A gripper's finger rides on this slide, 1,800 of which are needed a year. Radii count from the gripper's axis and heights from its mounting face, with the slide closed; it moves 13 mm outward. The aluminium guide is 20.3 mm wide with its floor at 40, and has three grooves a side at 45, 51.4 and 57.8: 28.6 mm over their bottoms, 1.8 mm wide there, with 15° flanks. A hook, 13 mm wide and 4.5 mm thick on a 6 mm web, pushes it out with up to 7,770 N and in with 7,390 N, square to its faces. The hook's outer face leans 40.9° from the axis, passes radius 32 at height 40.3, and rises 15 mm. The finger sits at 67 on two M6 screws at radii 35 and 59, with 10 mm sleeves, and tips it with up to 330 N m. A fixed cover, underside at 64, reaches radius 25. An adjustable sensor cam hangs beneath on an M3 screw at height 45. A lock plate on the slide's outer end, held by two M2.5 screws 4.25 mm either side of that one, keeps it in.

Sliding ribs and a hook pressing on narrow lips call for a hard skin over a tough core, so I use 16MnCr5: milled, slot broached, case-hardened, then ground on ribs, ramps, top and sleeve seats.

Three ribs a side, 28 mm across, share the tipping moment with 0.02 mm of play on each flank. The core is 20 mm wide. The sloping T-slot is 13.8 mm wide and 4.55 mm high, which leaves 3.1 mm walls beside it and 0.025 mm of play on each working face. Its lips are 5.5 mm thick, and shallow round reliefs in its corners clear the grinding wheel.

The inner top is cut down to 63.8 as far as radius 26, to run under the cover. The sleeve seats are 3 mm deep over M6 threads. Beneath, a 4.4 mm slot guides the cam's stem, and an 11 mm wide recess gives its foot room.

The model, in build123d:

```python
"""Jaw."""

import math
from build123d import *

M2, M2_5, M3, M4, M5, M6, M8, M10 = 2, 2.5, 3, 4, 5, 6, 8, 10
G18 = 9.728  # ISO 228 G1/8
PITCH = {M2: 0.4, M2_5: 0.45, M3: 0.5, M4: 0.7, M5: 0.8, M6: 1.0, M8: 1.25, M10: 1.5, G18: 0.907}
TAP_DRILL = {M2_5: 2.05, M3: 2.5, M4: 3.3, M5: 4.2, M6: 5.0, M8: 6.8, M10: 8.5, G18: 8.8}
DRILL_POINT = 140
LEAD_IN = 0.3
THROUGH = 90  # length of a cut that runs out at both ends
JAW_TOP_Z = 67
JAW_STROKE = 13
PISTON_STROKE = 15
JAW_W = 20
RIB_PITCH = 6.4
RIB_Z = [45 + k * RIB_PITCH for k in range(3)]
FLANK_ANGLE = 15
GROOVE_SPAN = 28.6
GROOVE_TIP_W = 1.8
RIB_SPAN = 28  # the ribs' roots are sharp, as a disc cutter leaves them
RIB_PLAY = 0.02  # on each flank, after anodising
RIB_LEAD = 4.2
JAW_BOTTOM_Z = 40.3
JAW_STEP_Z = 63.8  # runs under the centre cover
JAW_INNER_R = 6.5
JAW_STEP_R = 26
JAW_OUTER_R = 66.5
JAW_CHAMFER = 0.5
FINGER_HOLE_R = (35, 59)
FINGER_THREAD = 14
SLEEVE_D = 10
SLEEVE_DEPTH = 3
SLEEVE_RELIEF = (10.3, 0.6)  # for the grinding wheel, at the seat's bottom: diameter, height
RAMP_ANGLE = math.degrees(math.atan2(JAW_STROKE, PISTON_STROKE))  # from the axis
RAMP_FOOT_R = 32  # the hook's outer face, level with the jaw's underside
HOOK_W = 13
HOOK_T = 4.5
WEB_W = 6  # its corners to the hook are sharp, as a disc cutter leaves them
LIP_T = 5.5
LIP_END = 32.5  # along the slot, where the lips end square
HOOK_PLAY = 0.025  # on each working face
HOOK_ROOM = 0.4  # where nothing bears; beside the web it clears the grinding wheel's radius
TEE_CORNER = 0.8
TEE_RELIEF = 0.1  # their depth under the ground faces
TEE_W = HOOK_W + 2 * HOOK_ROOM
TEE_H = HOOK_T + 2 * HOOK_PLAY
NECK_W = WEB_W + 2 * HOOK_ROOM
CAM_SCREW_Z = 45
CAM_RECESS_R = 40
CAM_RECESS_W = 11
CAM_RECESS_CORNER = 3.5
CAM_RECESS_Z = 42.8  # more than three times the switch's range above its face
CAM_SLOT_W = 4.4
CAM_SLOT_R = 41.5
CAM_SLOT_Z = 47.5
CAM_SCREW_L = 30  # a set screw that turns in a hole of the jaw and one of the lock plate, and is shut in between them
CAM_JOURNAL_D = 3.1
CAM_JOURNAL_DEPTH = 1.2  # in the lock plate
CAM_RING_ROOM = 4  # for a rubber ring behind the screw's tip, 5 long when free; its squeeze takes up the tolerance of the screw's length
CAM_SCREW_R = JAW_OUTER_R + CAM_JOURNAL_DEPTH  # its socket end
CAM_RING_R = CAM_SCREW_R - CAM_SCREW_L - CAM_RING_ROOM  # the hole's bottom
LOCK_SCREW_Y = 4.25
LOCK_SCREW_THREAD = 4.5
BASE = (Align.CENTER, Align.CENTER, Align.MIN)
HANG = (Align.CENTER, Align.CENTER, Align.MAX)
BOTH = (-1, 1)


def polar(r, angle, across=0):
    """The point r along a direction and across to the left of it."""
    c, s = math.cos(math.radians(angle)), math.sin(math.radians(angle))
    return r * c - across * s, r * s + across * c


def on_side(r, angle, z, across=0):
    """Z points out of an upright face, X runs across it and Y upward."""
    return Plane((*polar(r, angle, across), z), x_dir=(*polar(1, angle + 90), 0), z_dir=(*polar(1, angle), 0)).location


def on_ramp(angle):
    """On the outer face of the hook that points along angle: Z out of it, X down the slope."""
    return Rot(0, 0, angle) * Pos(RAMP_FOOT_R, 0, JAW_BOTTOM_Z) * Rot(0, 90 - RAMP_ANGLE, 0)


def point_length(d):
    return d / 2 / math.tan(math.radians(DRILL_POINT / 2))


def drill_depth(thread, depth):
    return depth + 3 * PITCH[thread]


def drilled(d, depth):
    """A blind hole down from the origin, with the drill's point."""
    with BuildPart() as hole:
        with BuildSketch(Plane.XZ):
            Polygon((0, 0), (0, -depth - point_length(d)), (d / 2, -depth), (d / 2, 0), align=None)
        revolve(axis=Axis.Z)
    return hole.part


def tapped(thread, depth, deep=None):
    """A thread at its major diameter, over the hole of its tap drill."""
    with BuildPart() as hole:
        add(drilled(TAP_DRILL[thread], deep or drill_depth(thread, depth)))
        Cylinder(thread / 2, depth, align=HANG)
    return hole.part


def jaw_outline():
    """Over the ribs, which are chamfered at the end that enters the slideway."""
    with BuildSketch() as outline:
        with Locations((JAW_INNER_R, 0)):
            Rectangle(JAW_OUTER_R - JAW_INNER_R, RIB_SPAN, align=(Align.MIN, Align.CENTER))
        chamfer(outline.vertices().group_by(Axis.X)[0], RIB_LEAD)
    return outline.sketch


def half_tooth(y, play=0):
    """Half the height of a groove at y from the slideway's middle; less the play, that of a rib."""
    return GROOVE_TIP_W / 2 + (GROOVE_SPAN / 2 - y) * math.tan(math.radians(FLANK_ANGLE)) - play


def toothed_section(width, span, bottom, top, play=0, edge=0):
    """Corners (across, height) of a core with three teeth on each side; edge chamfers the teeth's roots."""
    root, tip = width / 2, span / 2
    flank = [(root, half_tooth(root, play) + edge), (root + edge, half_tooth(root + edge, play))][:2 if edge else 1] + [(tip, half_tooth(tip, play))]
    right = [(root, bottom)]
    for z in RIB_Z:
        right += [(y, z - half) for y, half in flank] + [(y, z + half) for y, half in reversed(flank)]
    right.append((root, top))
    return right + [(-y, z) for y, z in reversed(right)]


def tee_section(stock=0):
    """The T-slot, with X across it and Y from its floor toward the lips; stock stays on the faces that are ground."""
    with BuildSketch() as section:
        with Locations((0, TEE_H / 2)):
            Rectangle(TEE_W - 2 * TEE_CORNER, TEE_H - 2 * stock)
            with GridLocations(TEE_W - 2 * TEE_CORNER, 0, 2, 1):
                SlotOverall(TEE_H + 2 * TEE_RELIEF, 2 * TEE_CORNER, rotation=90)
            Rectangle(NECK_W, HOOK_T + LIP_T, align=(Align.CENTER, Align.MIN))
    return section.sketch


with BuildPart() as jaw:
    with BuildSketch(Plane.YZ.offset(JAW_INNER_R)):
        Polygon(*toothed_section(JAW_W, RIB_SPAN, JAW_BOTTOM_Z, JAW_TOP_Z, RIB_PLAY), align=None)
    extrude(amount=JAW_OUTER_R - JAW_INNER_R)
    with BuildSketch(Plane.XY.offset(JAW_BOTTOM_Z)):
        add(jaw_outline())
    extrude(amount=JAW_TOP_Z - JAW_BOTTOM_Z, mode=Mode.INTERSECT)
    with Locations((0, 0, JAW_STEP_Z)):
        Box(2 * JAW_STEP_R, RIB_SPAN, JAW_TOP_Z - JAW_STEP_Z, align=BASE, mode=Mode.SUBTRACT)
    chamfer(jaw.edges().group_by(Axis.Z)[-1], JAW_CHAMFER)

    # Finger holes and sleeve seats
    with Locations([(r, 0, JAW_TOP_Z) for r in FINGER_HOLE_R]):
        add(tapped(M6, FINGER_THREAD), mode=Mode.SUBTRACT)
        CounterSinkHole(SLEEVE_D / 2, SLEEVE_D / 2 + LEAD_IN, SLEEVE_DEPTH, counter_sink_angle=90)
    with Locations([(r, 0, JAW_TOP_Z - SLEEVE_DEPTH) for r in FINGER_HOLE_R]):
        Cylinder(SLEEVE_RELIEF[0] / 2, SLEEVE_RELIEF[1], align=BASE, mode=Mode.SUBTRACT)

    # Slanted T-slot between two lips, the slope under them and their square ends
    with BuildSketch(Plane(on_ramp(0) * Pos(0, 0, HOOK_PLAY) * Rot(-90, 90, 0))):
        add(tee_section())
    extrude(amount=THROUGH / 2, both=True, mode=Mode.SUBTRACT)
    with Locations(on_ramp(0) * Pos(0, 0, -HOOK_T - LIP_T)):
        Box(THROUGH, 2 * RIB_SPAN, JAW_W, align=HANG, mode=Mode.SUBTRACT)
    with Locations(on_ramp(0) * Pos(-LIP_END, 0, 0)):
        Box(JAW_W, 2 * RIB_SPAN, JAW_W, align=(Align.MAX, Align.CENTER, Align.MAX), mode=Mode.SUBTRACT)

    # Way for the switch cam, and the hole for its screw's tip
    with BuildSketch(Plane.XY.offset(JAW_BOTTOM_Z)):
        with Locations((JAW_OUTER_R, 0)):
            RectangleRounded(2 * (JAW_OUTER_R - CAM_RECESS_R), CAM_RECESS_W, CAM_RECESS_CORNER)
    extrude(amount=CAM_RECESS_Z - JAW_BOTTOM_Z, mode=Mode.SUBTRACT)
    with BuildSketch(Plane.XY.offset(JAW_BOTTOM_Z)):
        with Locations((JAW_OUTER_R, 0)):
            SlotOverall(2 * (JAW_OUTER_R - CAM_SLOT_R), CAM_SLOT_W)
    extrude(amount=CAM_SLOT_Z - JAW_BOTTOM_Z, mode=Mode.SUBTRACT)
    with Locations(on_side(JAW_OUTER_R, 0, CAM_SCREW_Z)):
        Hole(CAM_JOURNAL_D / 2, JAW_OUTER_R - CAM_RING_R)
    with Locations([on_side(JAW_OUTER_R, 0, CAM_SCREW_Z, s * LOCK_SCREW_Y) for s in BOTH]):
        add(tapped(M2_5, LOCK_SCREW_THREAD), mode=Mode.SUBTRACT)

result = jaw.part
```
